This part carries 15.6 m of bare 0.6 mm resistance wire in one spaced layer of about 173 turns, ending on two metal bands 8 wide, centred 123 to each side of its middle. At each end an insulating cap 10 thick separates it from an earthed bracket and enters it with a spigot of 17.7 diameter, 6 long, which has two opposite notches 4.8 wide and 2.9 deep from an 18.5 circle to stop rotation; an M5 steel rod passes through and presses the stack together with 205 N. The wire runs at 780 V and a mean of up to 340 C, with jumps of up to 380 K within a second, creepage to the brackets must be at least 14, and 2,000 are needed a year.

Sudden heating calls for a ceramic that expands little, so I choose cordierite, C410, extruded, cut and fired.

- **Diameter:** 15,600 mm / 173 turns is 90 mm a turn, or 28.6 mm across the wire's centre line. That makes the core 28 mm outside.
- **Bore:** 18.5 mm leaves 0.4 mm round the spigots, since fired sizes scatter.
- **Ribs:** two, 4 mm wide and 2.5 mm high, enter the notches with 0.4 mm of play. They run the full length because an extruded part has one section throughout.
- **Length:** 265 mm leaves 5.5 mm beyond each band. With the 10 mm cap, that is 15.5 mm of creepage.

The 205 N clamp load on 347 mm2 of tube is only 0.6 MPa.

The part in FreeCAD (millimetres):

```python
"""Ceramic core."""

import FreeCAD as App
import Part
from FreeCAD import Vector

CORE_D, CORE_BORE, CORE_L = 28, 18.5, 265
RIB_W = 4
RIB_H = 2.5


def ribs(play=0):
    """Returns the core's two ribs, over its full length."""
    height, width = RIB_H + play, RIB_W + 2 * play
    rib = Part.makeBox(2 * height, width, CORE_L,
                       Vector(CORE_BORE / 2 - height, -width / 2, -CORE_L / 2))
    long_edges = [e for e in rib.Edges if e.BoundBox.ZLength > CORE_L / 2]
    rib = rib.makeFillet(RIB_W / 4 + play, long_edges)
    return [rib, rib.rotated(Vector(0, 0, 0), Vector(0, 0, 1), 180)]


base = Vector(0, 0, -CORE_L / 2)
core = Part.makeCylinder(CORE_D / 2, CORE_L, base)
core = core.cut(Part.makeCylinder(CORE_BORE / 2, CORE_L, base))
core = core.multiFuse(ribs()).removeSplitter()

result = core
Part.show(result)
```
